Please design the holder for the control pod on the front of an underwater robot. The pod is a level cylinder of anodised aluminium, 220 across and about 25 kg. Two holders carry it, 280 apart.

Each bolts to a painted steel face 211 behind the pod's axis, by two M10 threads 150 above and 150 below that axis. A separate strap closes round the pod's front half, drawn up by two more M10 bolts on the same heights, with nuts on the holder's side. The pod must come off without disturbing the holder, and must neither slip nor have its coating scratched. Brackish water to 20 m, bumps of three times its weight. 24 a year.

Aluminium beside steel in brackish water corrodes, and a metal clamp would scratch the anodising that protects it. Acetal insulates, is kind to the surface and hardly takes up water. At this number it is cut on a router from 30 mm plate and drilled in a jig.

The bore is 220, and the half stops 1 mm short of the pod's axis. With the same on the strap, a 2 mm gap is left to draw up, so the bolts grip the pod and not each other's ears. There is 20 mm of material round the bore.

A block 140 high joins the ring to a foot 25 thick and 330 high. Ears and foot are 161 apart, so a short bolt and its socket go in between, and the strap comes off with the foot still bolted on. At 3 g the block's stress stays under 5 MPa, even when the pod is bumped endways. Inner corners are rounded to 8 for the cutter and against cracks.

The model, in CadQuery:

```python
"""Pod saddle. The pod's axis is z; x points aft, to the steel face, and y points up."""

import cadquery as cq

SIDES = (-1, 1)
RIB = 40
SKIN = 4
BAY, TAIL_BAY = 500, 260
HOOPS = [k * BAY for k in range(5)] + [4 * BAY + TAIL_BAY]
BIN_FRONT = HOOPS[0] - RIB / 2
POD_X = -250
POD_D = 220
SADDLE_T = 30
SADDLE_EAR = 25
SADDLE_BOLTS = 300
SADDLE_PAD = 15
HEX = {6: (10, 4, 5.2, 6.6, 1), 8: (13, 5.3, 6.8, 9, 1.25), 10: (16, 6.4, 8.4, 11, 1.5), 12: (18, 7.5, 10.8, 13.5, 1.75), 16: (24, 10, 14.8, 17.5, 2), 20: (30, 12.5, 18, 22, 2.5)}
CLEAR = {d: row[3] for d, row in HEX.items()}

SADDLE_REACH = BIN_FRONT - SKIN - SADDLE_PAD - POD_X
reach = SADDLE_REACH

ear = SADDLE_BOLTS / 2 + 15
half = (
    cq.Workplane("XY")
    .circle(POD_D / 2 + 20)
    .extrude(SADDLE_T / 2, both=True)
    .union(cq.Workplane("XY").box(2 * SADDLE_EAR, 2 * ear, SADDLE_T))
    .union(cq.Workplane("XY").box(reach, 140, SADDLE_T, centered=(False, True, True)))
    .union(cq.Workplane("XY").box(SADDLE_EAR, 2 * ear, SADDLE_T).translate((reach - SADDLE_EAR / 2, 0, 0)))
)
half = (
    half.edges("|Z")
    .filter(lambda e: e.Center().x > 0 and 0.01 < abs(e.Center().y) < ear - 1)
    .fillet(8)
)

bore = cq.Workplane("XY").circle(POD_D / 2).extrude(SADDLE_T, both=True)
front = cq.Workplane("XY").box(2 * ear, 3 * ear, 2 * SADDLE_T).translate((1 - ear, 0, 0))
bolts = (
    cq.Workplane("YZ")
    .pushPoints([(side * SADDLE_BOLTS / 2, 0) for side in SIDES])
    .circle(CLEAR[10] / 2)
    .extrude(reach + 1)
)

result = half.cut(bore).cut(front).cut(bolts)
```
